This plate carries a 3 kg robot arm, its weight 200 mm out, on four guide blocks in two rows 100 mm apart, each 27 wide and 36 long over its screws, with M3 threads on 20 x 15. With x sideways, y forwards from the blocks' mounting plane and z up from the middle, a fixed cover 130 wide fills y 9.5 to 13.5; the flat arm spans it, with M5 screws on 145 x 85, a 6 mm locating pin at (72.5, 15) and a hole at (−72.5, −15); a 6 mm pad lifts at y 4, z −50; a lug takes M3 screws sideways at x −77.5, y 0.5, z −5.5 and 4.5; a latch bracket behind takes M3 at x −24, z 6, 17 and 28, and pulls down with up to 1460 N; its 3 mm spring bears at (−32.4, 9.1). Nothing may pass z 53; 200 a year.

The arm has to bolt on in front of a cover that the plate runs behind. So the plate is 8 mm thick, 1.5 mm short of the cover, and two lips along its edges rise 7 mm to y 15, which leaves the arm 1.5 mm in front. Their inner faces clear the cover's edges by 2.5 mm.

It is milled from 6061-T6. The edges are 19 mm deep in all, which stiffens the plate and gives the M5 threads 12 mm.

At 100 mm high it lets the blocks stand 59 mm apart, almost as far as their ends allow. The overhung arm puts up to about 60 N on each. If it snags 200 mm out, the latch's pull makes that about 2.8 kN, which the blocks' rating must cover.

The block seats, one 2 mm datum edge that squares a row of blocks, and the latch's holes are cut in one set-up. Screw heads are sunk 3 mm, flush with the front. A shallow pocket keeps the spring in place.

The model, in build123d:

```python
"""Upper carriage. Here the blocks' mounting plane lies at y = 30; x and z are as in the brief."""

from build123d import *

FRONT = (0, 1, 0)
BACK = (0, -1, 0)
RIGHT = (1, 0, 0)
LEFT = (-1, 0, 0)


def both(*points):
    """Each point and its mirror image in x."""
    return [(side * x, *rest) for x, *rest in points for side in (-1, 1)]


def upright(points, y):
    """Points (x, z) in the plane at y."""
    return [(x, y, z) for x, z in points]


PITCH = {2: 0.4, 3: 0.5, 4: 0.7, 5: 0.8, 6: 1, 8: 1.25, 12: 1}  # coarse, but for M12 x 1
CLEARANCE = {3: 3.4, 4: 4.5, 5: 5.5}
COUNTERBORE = {3: 6.5, 4: 8, 5: 9.5}
SUNK = {3: 3.3, 4: 4.5, 5: 5.5}  # depth of a counterbore
SEAT_Y = 17
DATUM_H = 2
RAIL_X = 50
BLOCK_W = 27
BLOCK_H = 13
BLOCK_HOLES = (20, 15)
BLOCK_SUNK = 3  # the screws' heads lie flush with the plate
PLATE_W, PLATE_T, PLATE_LIP_W, PLATE_LIP_H, PLATE_RIB_W, PLATE_RIB_H = 155, 8, 10, 7, 11.5, 4
PLATE_BACK = SEAT_Y + BLOCK_H
PLATE_FACE, RIB_Y = PLATE_BACK + PLATE_T, PLATE_BACK - PLATE_RIB_H
RIB_X, DATUM_X = PLATE_W / 2 - PLATE_RIB_W, -RAIL_X - BLOCK_W / 2
ARM_Y = PLATE_FACE + PLATE_LIP_H  # the face that takes the arm
UPPER_H = 100
UPPER_BLOCKS = 59
ARM_HOLE_X, ARM_HOLE_EDGE = 72.5, 7.5
PIN_D = 6
PIN_Z = 15
PIN_IN = 10
PIN_HOLES = [(ARM_HOLE_X, PIN_Z), (-ARM_HOLE_X, -PIN_Z)]
LATCH_X = -29.5
LATCH_Z = -3
HOOK_T = 5.8
SPRING_POCKET = 3.4
SPRING_SUNK = 1.5
SPRING_AT = (LATCH_X - HOOK_T / 2, LATCH_Z + 12.1)
BRACKET_SCREWS = [(LATCH_X + 5.5, z) for z in (6, 17, 28)]
LUG_SCREWS = [(30.5, -5.5), (30.5, 4.5)]


def facing(point, out, x_dir=None):
    """A place at point, with its z along out."""
    return Plane(point, x_dir=x_dir or (FRONT if out in (LEFT, RIGHT) else RIGHT), z_dir=out).location


def places(points, out):
    return [facing(point, out) for point in points]


def slab(xs, ys, zs, mode=Mode.ADD):
    with Locations((min(xs), min(ys), min(zs))):
        Box(*(abs(b - a) for a, b in (xs, ys, zs)), align=Align.MIN, mode=mode)


def outline(points, plane=Plane.XY, radius=0):
    with BuildSketch(plane, mode=Mode.PRIVATE) as sketch:
        with BuildLine():
            Polyline(points, close=True)
        make_face()
        if radius:
            fillet(sketch.vertices(), radius)
    return sketch.sketch


def symmetric(half):
    """A closed outline from its right half."""
    return half + [(-x, y) for x, y in reversed(half)]


def turn(profile, mode=Mode.ADD):
    """Revolves points (r, z) about z."""
    revolve(outline(profile, Plane.XZ), Axis.Z, mode=mode)


def holes(points, out, steps):
    """A hole at each point of the face that looks along out; steps are (diameter, depth) from its mouth."""
    with BuildPart(mode=Mode.PRIVATE) as tool:
        turn([(0, 0), *((d / 2, -depth) for d, depth in steps), (0, -steps[-1][1])])
    with Locations(*places(points, out)):
        add(tool.part, mode=Mode.SUBTRACT)


def drill(points, out, d, depth):
    holes(points, out, [(d, 0), (d, depth)])


def tap(points, out, m, depth, mouth=0):
    """Blind tapped holes, drilled three pitches deeper than their thread."""
    core, lead_in = m - PITCH[m], [(mouth, 0), (m, (mouth - m) / 2)] if mouth else [(m, 0)]
    holes(points, out, [*lead_in, (m, depth), (core, depth), (core, depth + 3 * PITCH[m])])


def counterbore(points, out, m, through, sunk=None):
    sunk = sunk or SUNK[m]
    holes(points, out, [(COUNTERBORE[m], 0), (COUNTERBORE[m], sunk), (CLEARANCE[m], sunk), (CLEARANCE[m], through)])


def ream(points, out, d, depth):
    """Blind reamed holes, with chip room under the reamer."""
    drilled = round(d - 0.2, 1)
    holes(points, out, [(d, 0), (d, depth), (drilled, depth), (drilled, depth + 1)])


def block_holes(x, z):
    return [(x + u, z + v) for u, v in both(*[(BLOCK_HOLES[0] / 2, side * BLOCK_HOLES[1] / 2) for side in (-1, 1)])]


def block_places(apart):
    return both((RAIL_X, -apart / 2), (RAIL_X, apart / 2))


def plate_holes(apart):
    return [hole for x, z in block_places(apart) for hole in block_holes(x, z)]


def arm_holes(height):
    return both(*[(ARM_HOLE_X, side * (height / 2 - ARM_HOLE_EDGE)) for side in (-1, 1)])


def plate(height, blocks_apart):
    """A plate on four blocks, with lips that reach round the front cover."""
    x = PLATE_W / 2
    section = outline(symmetric([(RIB_X, PLATE_BACK), (RIB_X, RIB_Y), (x, RIB_Y), (x, ARM_Y), (x - PLATE_LIP_W, ARM_Y), (x - PLATE_LIP_W, PLATE_FACE)]))
    extrude(section, height / 2, both=True)
    slab((-RIB_X, DATUM_X), (PLATE_BACK - DATUM_H, PLATE_BACK), (-height / 2, height / 2))  # the blocks' datum edge
    counterbore(upright(plate_holes(blocks_apart), PLATE_FACE), FRONT, 3, PLATE_T, BLOCK_SUNK)
    tap(upright(arm_holes(height), ARM_Y), FRONT, 5, 12, mouth=7.6)  # for the arm
    ream(upright(PIN_HOLES, ARM_Y), FRONT, PIN_D, PIN_IN + 1)


with BuildPart() as part:
    plate(UPPER_H, UPPER_BLOCKS)
    tap([(-PLATE_W / 2, y, z) for y, z in LUG_SCREWS], LEFT, 3, 7.5)
    tap(upright(BRACKET_SCREWS, PLATE_BACK), BACK, 3, 5)
    drill(upright([SPRING_AT], PLATE_BACK), BACK, SPRING_POCKET, SPRING_SUNK)

result = part.part
```
